For long travel, the user of a vacuum feedthrough wants to spin it quickly between thumb and finger. A larger dial just below does the heavy turning and fine setting, so this knob sees only light torque.

- Stem: 7.97 mm across, reaching 9.6 mm above the knob's underside, with a flat 3.3 mm from the axis along its whole length.
- The knob stands on the dial's flat top, 40.4 mm across, and must leave the dial's rim free for the fingers.
- At most 28 mm of height is available.
- It comes off with a hand tool, for service, and must not slip on the stem.
- The unit hangs from a small port, so weight counts. It is baked at 100 °C.
- 500 a year.

Quick spinning wants a small diameter, because the same finger stroke then gives more degrees. I choose 19 mm, which leaves more than 10 mm of the dial's top free all round, and 13.8 mm of height for two fingertips.

It is turned from 6061 and weighs about 9 g. Black anodising protects it from fingers.

The bore is 8 mm and blind, 11 mm deep. That clears the stem's end by 1.4 mm, so the knob seats on the dial and not on the stem, and the top stays closed and smooth.

An M4 set screw goes in from the side at 5.5 mm, about halfway up the stem's engaged length, and bears on the flat. The knob can't slip round, and one hex key removes it.

Seventy-two straight flutes, 0.3 mm deep, give grip at a pitch of 0.83 mm. Both ends have a 0.4 mm chamfer, so the flutes don't end in sharp points.

The part in CadQuery (millimetres):

```python
"""Top knob."""

import cadquery as cq

PLAY = 0.03  # how far a groove's section runs out past the round face
STEM_D = 8
KNURL_CHAMFER = 0.4
KNOB_D, KNOB_L = 19, 13.8
KNOB_FLUTES = 72
KNURL_DEPTH = 0.3
KNOB_BORE_DEPTH, KNOB_SCREW_AT = 11, 5.5
GRUB_D = 4


def vee(d, depth):
    """The section of a 90 degree groove along a round face."""
    return [(d / 2 - depth, 0), (d / 2 + PLAY, -depth - PLAY), (d / 2 + PLAY, depth + PLAY)]


def flutes(d, depth, length, count, start=0):
    groove = cq.Workplane("XY").polyline(vee(d, depth)).close().extrude(length).val()
    return (
        cq.Workplane("XY")
        .polarArray(0, start, 360, count)
        .eachpoint(lambda loc: groove.moved(loc))
    )


stem_bore = cq.Workplane("XY").circle(STEM_D / 2).extrude(KNOB_BORE_DEPTH)
grub_hole = (
    cq.Workplane("XZ")
    .center(0, KNOB_SCREW_AT)
    .circle(GRUB_D / 2)
    .extrude(-KNOB_D / 2)
)

knob = (
    cq.Workplane("XY")
    .circle(KNOB_D / 2)
    .extrude(KNOB_L)
    .edges("%CIRCLE")
    .chamfer(KNURL_CHAMFER)
    .cut(stem_bore)
    .cut(grub_hole)
    .cut(flutes(KNOB_D, KNURL_DEPTH, KNOB_L, KNOB_FLUTES, 180 / KNOB_FLUTES))
)

result = knob
```
